The turning disc of a desk display, carrying a tall radar toy. Depths are below its top face.
- It turns in two 6802 bearings: bore 15, inner ring 17.9 outside. The upper one's top is at depth 5, the lower one's underside at 33. A cap below clamps the inner rings, and a spacer between them, with a 3 x 16 screw.
- A 20-tooth pinion, module 1, 20 degrees, its teeth 0.2 mm thinner than standard, stands 30 mm off the axis at depths 2.2 to 9. The disc must turn at a quarter of its speed. Centres may stray 0.3 mm.
- On top: a steel dowel 6 x 40, standing 22 proud, and three 2 mm screws at radius 47, reaching 5.3 deep.
- Below: a fixed drum, inside radius 67.9, top edge at depth 2.6. Dust should stay out of it.
- Load: 20 N down with 1.3 N·m of tipping; drive torque 0.12 N·m.
- 200 a year.

A quarter of the pinion's speed needs 80 teeth. At 30 mm centres only an internal ring fits: (80 - 20) / 2 = 30.

So disc, ring gear and spindle become one PETG print, face down, with gear and spindle upright. That saves joints which would add to the error in centres.

- The disc is 165 mm across and 1.6 mm thick, and overhangs the drum against dust. Six ribs stiffen it and end 2 mm inside the drum's wall.
- The ring's tooth spaces are 0.2 mm wider than standard and its roots 0.5 mm deeper than the pinion's tips, for the stray centres. With the pinion's thin teeth the play is 0.4 mm, of which 0.3 mm on the centres takes 2 x 0.3 x tan 20° = 0.22 mm. The teeth see only 0.12 N·m / 40 mm = 3 N.
- The spindle is 14.9 mm, a slide fit once printed. Its shoulder touches only the inner ring. It ends 0.6 mm short of the lower bearing's face, so the cap clamps the rings and not the spindle.
- The dowel sits 18 mm deep in the spindle, glued, and takes the tipping moment.
- The screw bosses merge with the gear's rim.

The model, in CadQuery:

```python
"""Platter. Its top face lies on z = 0, and depths run to -z. PLATTER_TOP, SPINDLE_END and the names in _Z are heights above the desk."""

import math
import cadquery as cq

LEAD_IN = 0.4
PUSH = 0.1
BIG_PILOT = 2.4
FOOT_SCREW_L = 8
FOOT_PILOT = 1.6
SPINDLE_SCREW_L = 16
SMALL_BOSS_D = 5.5
DRUM_D = 139
DRUM_WALL = 1.6
BEARING_BORE = 15
BEARING_W = 5
INNER_RING_D = 17.9
SPINDLE_D = BEARING_BORE - PUSH
TOWER_D = 28.5
LOW_BEARING_Z = 8
TOP_BEARING_Z = 31
PLATTER_D = 165
PLATTER_T = 1.6
PLATTER_TOP = 41
MODULE = 1
RING_TEETH = 80
BACKLASH, TIP_CLEARANCE = 0.4, 0.5  # half the backlash is in the pinion's teeth; the mesh bears 0.5 on its centres, which may stray 0.3
GEAR_RIM_D = 89
GEAR_H = 7
SPINDLE_END = LOW_BEARING_Z + 0.6
SPINDLE_CAP_T = 3.6
DOWEL_D = 6
DOWEL_Z = 23
RING_OD, RING_ID, RING_T = 100, 88, 2.2
SPOKES = 3
FOOT_SCREW_R, FOOT_SCREW_ANGLE = (RING_OD + RING_ID) / 4, 180 / SPOKES


def polar(radius, degrees):
    return radius * math.cos(math.radians(degrees)), radius * math.sin(math.radians(degrees))


def gear_outline(workplane, teeth, root, tip, thicker):
    """Involute teeth of 20 degrees between two radii, one of them on +x."""
    pitch = MODULE * teeth / 2
    base = pitch * math.cos(math.radians(20))
    involute = lambda r: math.tan(math.acos(base / r)) - math.acos(base / r)
    half = lambda r: math.degrees((math.pi * MODULE / 2 + thicker) / (2 * pitch) + involute(pitch) - involute(r))
    middle, step = (root + tip) / 2, 360 / teeth
    outline = workplane.moveTo(*polar(root, -half(root)))
    for k in range(teeth):
        a = k * step
        outline = (
            outline.threePointArc(polar(middle, a - half(middle)), polar(tip, a - half(tip)))
            .threePointArc(polar(tip, a), polar(tip, a + half(tip)))
            .threePointArc(polar(middle, a + half(middle)), polar(root, a + half(root)))
            .threePointArc(polar(root, a + step / 2), polar(root, a + step - half(root)))
        )
    return outline.close()


spindle, end, shoulder = SPINDLE_D / 2, SPINDLE_END - PLATTER_TOP, TOP_BEARING_Z + BEARING_W - PLATTER_TOP
pitch, rib_end = MODULE * RING_TEETH / 2, DRUM_D / 2 - DRUM_WALL - 2
top = cq.Workplane("XY")
underside = cq.Workplane("XY", origin=(0, 0, -PLATTER_T))

# disc, and the spindle with its shoulder
disc = (
    cq.Workplane("XZ")
    .polyline([
        (0, 0), (0, end), (spindle - LEAD_IN, end), (spindle, end + LEAD_IN), (spindle, shoulder),
        (INNER_RING_D / 2, shoulder), (INNER_RING_D / 2, shoulder + 1), (TOWER_D / 2, -PLATTER_T),
        (PLATTER_D / 2, -PLATTER_T), (PLATTER_D / 2, -LEAD_IN), (PLATTER_D / 2 - LEAD_IN, 0),
    ])
    .close()
    .revolve(360, (0, 0), (0, 1))
)

# internal ring gear
teeth = gear_outline(underside, RING_TEETH, pitch - 0.85 * MODULE, pitch + MODULE + TIP_CLEARANCE, BACKLASH / 2).extrude(-GEAR_H)
ring_gear = cq.Workplane("XY", origin=(0, 0, -PLATTER_T)).circle(GEAR_RIM_D / 2).extrude(-GEAR_H).cut(teeth)

# ribs
ribs = (
    cq.Workplane("XY", origin=(0, 0, -PLATTER_T))
    .polarArray((GEAR_RIM_D / 2 - 0.5 + rib_end) / 2, 0, 360, 2 * SPOKES)
    .rect(rib_end - GEAR_RIM_D / 2 + 0.5, PLATTER_T)
    .extrude(-3)
)

# bosses of the foot's screws
bosses = (
    cq.Workplane("XY")
    .polarArray(FOOT_SCREW_R, FOOT_SCREW_ANGLE, 360, SPOKES)
    .circle(SMALL_BOSS_D / 2)
    .extrude(-(PLATTER_T + GEAR_H - 1))
)

result = (
    disc.union(ring_gear)
    .union(ribs)
    .union(bosses)
    .copyWorkplane(top)
    .polarArray(FOOT_SCREW_R, FOOT_SCREW_ANGLE, 360, SPOKES)
    .hole(FOOT_PILOT, FOOT_SCREW_L - RING_T + 0.5)
    # pilot of the cap's screw
    .copyWorkplane(cq.Workplane(cq.Plane((0, 0, end), (1, 0, 0), (0, 0, -1))))
    .cskHole(BIG_PILOT, BIG_PILOT + 2 * LEAD_IN, 90, LOW_BEARING_Z - SPINDLE_CAP_T + SPINDLE_SCREW_L - SPINDLE_END + 0.8)
    .copyWorkplane(top)
    .cskHole(DOWEL_D + 2 * PUSH, DOWEL_D + 2 * (PUSH + LEAD_IN), 90, PLATTER_TOP - DOWEL_Z)  # the dowel is glued in
)
```
